A tracked robot's front flipper turns on a shaft through the side frame. This part holds the flipper's bearing in the frame and carries the seal outside it. Heights count outward from the frame's outer face.

- The bearing, 52 mm outside and 10 mm wide, stands 5.5 mm out of the frame. The part must centre and clamp its outer ring.
- A snap ring 43 mm across turns with the shaft, from 5.5 to 6.7 mm.
- The seal is 40 × 52 × 5 mm.
- The frame has four M4 threads on a 66 mm circle, at 45° to its long axis.
- The swinging arm passes at 11 mm. Within 61 mm diameter it is recessed to 14 mm.
- Worst load: 368 N across the shaft, 33 mm out, together with 1,656 N from its gear, 13 mm in.
- Wet grit outside. Twenty a year.

More than half of the bearing's width stands outside the frame, so this part is a second half of the housing and not just a lid. I turn it from 6061 bar and anodise it against the wet.

A 52 mm bore, 5.3 mm deep, centres the bearing. Behind it a 2.2 mm lip with a 48 mm opening clamps the outer ring, and clears the 43 mm snap ring. The seal is pressed into a seat 5 mm deep from the other end. That makes 12.5 mm in all.

The bore is 0.2 mm shallower than the bearing stands out. A bearing may be up to 0.12 mm narrower than its 10 mm, so with a bore of 5.5 mm the flange would meet the frame first and leave the ring up to 0.12 mm of play. At 5.3 mm the lip bears first, and the flange stands 0.08 to 0.2 mm off the frame, a gap that liquid gasket fills. At least 1.3 mm is left to the bottom of the arm's recess.

The body is 58 mm across: 3 mm of wall round the seal, and 1.5 mm of air to the recess all round. The flange is 76 mm across and 4 mm thick. With a 4 mm screw head on it and the gap under it, it reaches 8.2 mm at most and stays under the arm.

The model, in CadQuery:

```python
"""Front bearing cap."""

import cadquery as cq
from math import cos, hypot, radians, sin


def polar(r, angle):
    return r * cos(radians(angle)), r * sin(radians(angle))


FRONT = -1
REAR = 1
CLEARANCE = {3: 3.4, 4: 4.5, 5: 5.5}
SEAT_UNDER = 0.02
LEAD = 0.5  # lead-in chamfer
SIDE_AT, SIDE_T = 160, 6
OFFSET = {FRONT: 0, REAR: 29}  # the rear flippers fold past the front ones
FLIPPER_BEARING = (40, 52, 7)
FLIPPER_SEAL = (40, 52, 5)
DOUBLE_BEARING = (40, 52, 10)  # 3808: its two rows take the tilt of a front flipper, which has no room for a second bearing
BEARING_LIP_D, BEARING_LIP_T = 48, 1.5
BEARING_AT = SIDE_AT + BEARING_LIP_T
CAP_FLANGE_D, CAP_FLANGE_T, CAP_D = 76, 4, 58
CAP_GAP = {FRONT: 1.5, REAR: 3.5}
CAP_NIP = 0.2  # the bore is this much shallower than the bearing stands out, so that the lip clamps its outer ring
CAP_SCREWS = [polar(33, a) for a in (45, 135, 225, 315)]
ARM_FACE_AT = 185  # toward the wheels
ARM_ROOT_T = {FRONT: 5, REAR: 10}
ARM_SEAT_AT = {end: ARM_FACE_AT + OFFSET[end] - ARM_ROOT_T[end] for end in (FRONT, REAR)}


def broken(points):
    """A line of (r, z) corners; a third number is the corner's chamfer."""
    out = []
    for k, p in enumerate(points):
        if len(p) == 2:
            out.append(p)
            continue
        for q in (points[k - 1], points[(k + 1) % len(points)]):
            f = p[2] / hypot(q[0] - p[0], q[1] - p[1])
            out.append((p[0] + f * (q[0] - p[0]), p[1] + f * (q[1] - p[1])))
    return out


def half_section(points):
    return cq.Workplane("XZ").polyline(broken(points)).close()


SNAP_AT = {FRONT: BEARING_AT + DOUBLE_BEARING[2], REAR: BEARING_AT + FLIPPER_BEARING[2]}


def cap_length(end):
    return ARM_SEAT_AT[end] - CAP_GAP[end] - SIDE_AT - SIDE_T


def cap_section(end):
    length, guide, seat, lip = cap_length(end), FLIPPER_BEARING[1] / 2, (FLIPPER_BEARING[1] - SEAT_UNDER) / 2, BEARING_LIP_D / 2
    pilot = SNAP_AT[end] - SIDE_AT - SIDE_T - CAP_NIP
    floor = length - FLIPPER_SEAL[2] - (FLIPPER_BEARING[2] + 1) * (end == REAR)
    return [(guide, 0, 0.3), (CAP_FLANGE_D / 2, 0, LEAD), (CAP_FLANGE_D / 2, CAP_FLANGE_T, LEAD), (CAP_D / 2, CAP_FLANGE_T), (CAP_D / 2, length, LEAD),
            (seat, length, LEAD), (seat, floor), (lip, floor), (lip, pilot), (guide, pilot)]


end = FRONT

cap = (
    half_section(cap_section(end))
    .revolve(360, (0, 0, 0), (0, 1, 0))
    .faces("<Z")
    .workplane(origin=(0, 0, 0))
    .pushPoints(CAP_SCREWS)
    .hole(CLEARANCE[4])
)

result = cap
```
